A drone's 630 g battery, 110 x 58 x 46 mm, needs a seat above the main board that also keeps nearby parts in place. The datum is the middle of its four 2.9 mm screws, on the board's top face; the screws stand at x = ±44, y = ±18 mm, and 2.9 mm above the board stays free for components. The battery lies on a 3 mm foam pad glued into the tray. A strap 20 mm wide and 1.2 mm thick passes round the battery and under the tray's floor at x = 0, where it leaves 1.7 mm for components. Behind it, a plugged connector pair 28 mm long, 10 mm thick and 21 mm high stands on edge, centred at x = 0, y = 38 with its lower edge at z = 15, and is pressed in and pulled out by hand. A radio receiver, 36 mm wide and 20 mm high, is taped upright at the +x end, from z = 6. A cable clip for the hatch lid's leads is screwed down at x = 28, y = -34, z = 22.4, on a post that also holds the eye of the lid's 1 mm lanyard, from which the opened lid may hang. Landings shake it all; 3,000 a year.

So many holders in one place suit a single ABS moulding.

The tray is 115.5 x 63.5 mm with a 2 mm floor and walls of about 2 mm. Inside it leaves about 0.45 mm round the battery. The walls are only 10 mm high because the strap holds the battery down. The +x end rises to 23 mm to back the receiver.

Four feet, 2.9 mm tall, keep the floor off the board's components. The screw heads sink below the floor's upper face, so the foam pad lies flat over them. Two gaps 22 mm wide pass the strap, and two windows lighten the floor.

At the rear, a back plate bridges the strap's gap and carries a shelf for the connectors. A sprung finger 11 mm wide hooks 0.7 mm over their top edge. Its barb slopes both ways, so they snap in and pull out, at an estimated 4 N. A window in the shelf lets mould steel reach under the barb, which saves a slide.

The clip's post is cored from below to avoid a thick lump.

CAD program (build123d, mm):

```python
"""Battery tray. Its floor's underside is z = 0, 2.9 above the board's top face. BOARD_Z, TRAY_SCREWS and XT90_STOWED count from the drone's own origin, 2 in front of the screws' middle and 15.4 above that face. The tall end carries the receiver, the rear wall the cradle for the battery's plugs, the front wall the post for the lid's leads."""

import math
from build123d import *

DRAFT = 1
PILOT = 2.3
TRAY_POST = (28, -34, 19.5)
CLIP_POST_D = 5.8
BOARD_Z, BOARD_T = -17, 1.6
TRAY_SCREWS = tuple((x, y) for x in (-44, 44) for y in (-16, 20))
BATTERY_L, BATTERY_W, BATTERY_H, BATTERY_Y = 110, 58, 46, 2
TRAY_FOOT = 2.9
TRAY_WALL = 2
TRAY_RIM = 10
TRAY_SEAT = -0.8
STRAP_W = 20
XT90_L = 21
XT90_W = 10
XT90_STOWED = (-14, 40, 10)
CRADLE_L, CRADLE_BACK, CRADLE_FINGER, CRADLE_BARB, CRADLE_PLAY = 26, 28, 11, 0.7, 0.1
RECEIVER = (9, 36, 20)
UP = (Align.CENTER, Align.CENTER, Align.MIN)
CUT = Mode.SUBTRACT


def tan(degrees):
    return math.tan(math.radians(degrees))


def post(d, z0, z1, draft=0.0, mode=Mode.ADD):
    """A boss, pin or hole of diameter d at z0, which widens by the draft on its way to z1."""
    far = d / 2 + abs(z1 - z0) * tan(draft)
    with Locations((0, 0, min(z0, z1))):
        if draft:
            Cone(*((d / 2, far) if z1 > z0 else (far, d / 2)), abs(z1 - z0), align=UP, mode=mode)
        else:
            Cylinder(d / 2, abs(z1 - z0), align=UP, mode=mode)


def span(xs, ys, radius=0.0, mode=Mode.ADD):
    """A rectangle between two x and two y."""
    with Locations((sum(xs) / 2, sum(ys) / 2)):
        if radius:
            RectangleRounded(xs[1] - xs[0], ys[1] - ys[0], radius, mode=mode)
        else:
            Rectangle(xs[1] - xs[0], ys[1] - ys[0], mode=mode)


BOARD_TOP = BOARD_Z + BOARD_T
TRAY_Z = BOARD_TOP + TRAY_FOOT
TRAY_L, TRAY_W = BATTERY_L + 2 * TRAY_WALL + 1.5, BATTERY_W + 2 * TRAY_WALL + 1.5
TRAY_HOLES = [(x, y - BATTERY_Y) for x, y in TRAY_SCREWS]
CRADLE_Y, CRADLE_SEAT = XT90_STOWED[1] - BATTERY_Y, XT90_STOWED[2] - XT90_L / 2 - TRAY_Z  # on the tray
CRADLE_LOW, CRADLE_CATCH = CRADLE_SEAT - TRAY_WALL, CRADLE_SEAT + XT90_L + CRADLE_PLAY + CRADLE_BARB
CRADLE_FRONT, CRADLE_REAR = (CRADLE_Y + side * (XT90_W / 2 + CRADLE_PLAY) for side in (-1, 1))


def drafted(section, length, low):
    """An upright plate of that section in y and z, so long at its foot, with draft on its ends."""
    with BuildPart() as plate:
        with BuildSketch(Plane.YZ):
            Polygon(*section, align=None)
        extrude(amount=length, both=True)
        with BuildSketch(Plane.XY.offset(low)):
            Rectangle(length, 2 * TRAY_W)
        extrude(amount=BATTERY_H, taper=0.6, mode=Mode.INTERSECT)
    return plate.part


def cradle_window():
    """Under the finger's barb, for the steel that forms it."""
    with BuildPart() as window:
        with BuildSketch(Plane.XY.offset(CRADLE_LOW)):
            span((-CRADLE_FINGER / 2 - 0.4, CRADLE_FINGER / 2 + 0.4), (CRADLE_Y + 1.5, CRADLE_REAR + 0.25))
        extrude(amount=CRADLE_CATCH - CRADLE_LOW, taper=0.6)
    return window.part


def plug_cradle():
    """A back that bridges the strap's gap, a shelf, and a sprung finger whose barb slopes both ways: about 4 N free the plugs."""
    front, rear, low, seat, catch = CRADLE_FRONT, CRADLE_REAR, CRADLE_LOW, CRADLE_SEAT, CRADLE_CATCH
    end, barb = rear + 2.7, rear - CRADLE_PLAY - CRADLE_BARB
    with BuildPart() as cradle:
        add(drafted([(front - 2.6, 0), (front - 0.8, 0), (front, low), (end, low), (end - 0.02, seat), (front, seat), (front - 0.2, CRADLE_BACK), (front - 2, CRADLE_BACK)], CRADLE_L, 0))
        add(drafted([(rear - 0.5, low), (end, low), (end - 0.8, catch + 3), (rear + 0.4, catch + 3), (rear - 0.5, catch)], CRADLE_FINGER, low))
        add(cradle_window(), mode=CUT)
        add(drafted([(rear + 0.5, catch - CRADLE_BARB - 0.6), (rear + 0.4, catch + 3), (barb, catch + 0.5), (barb, catch)], CRADLE_FINGER, low))
    return cradle.part


tall = RECEIVER[2] + 3
with BuildPart() as tray:
    with BuildSketch():
        RectangleRounded(TRAY_L, TRAY_W, 8)
    extrude(amount=tall, taper=0.6)
    with BuildSketch(Plane.XY.offset(TRAY_WALL)):
        RectangleRounded(TRAY_L - 2 * TRAY_WALL - 0.6, TRAY_W - 2 * TRAY_WALL - 0.6, 8 - TRAY_WALL)
    extrude(amount=tall, taper=-0.6, mode=CUT)
    with BuildSketch(Plane.XZ):
        Polygon((-TRAY_L, TRAY_RIM), (TRAY_L / 2 - 16, TRAY_RIM), (TRAY_L / 2 - 8, tall), (-TRAY_L, tall), align=None)
    extrude(amount=TRAY_W, both=True, mode=CUT)
    with BuildSketch():  # gaps for the strap, and windows
        with GridLocations(0, BATTERY_W + 10, 1, 2):
            Rectangle(STRAP_W + 2, 10)
        with GridLocations(50, 0, 2, 1):
            RectangleRounded(20, 36, 4)
    extrude(amount=tall, taper=-DRAFT, mode=CUT)
    with Locations(*TRAY_HOLES):
        post(9.4, 0, -TRAY_FOOT, -DRAFT)
        post(6, TRAY_SEAT, TRAY_WALL, DRAFT, CUT)  # the screws' heads lie below the floor
        post(3.2, -TRAY_FOOT, TRAY_WALL, mode=CUT)
    add(plug_cradle())
    with Locations(TRAY_POST):
        post(CLIP_POST_D, 0, -TRAY_POST[2], 0.6)
        post(PILOT, 0, -7, mode=CUT)
        post(3, -9, -TRAY_POST[2], 0.6, CUT)  # cored from below

result = tray.part
```
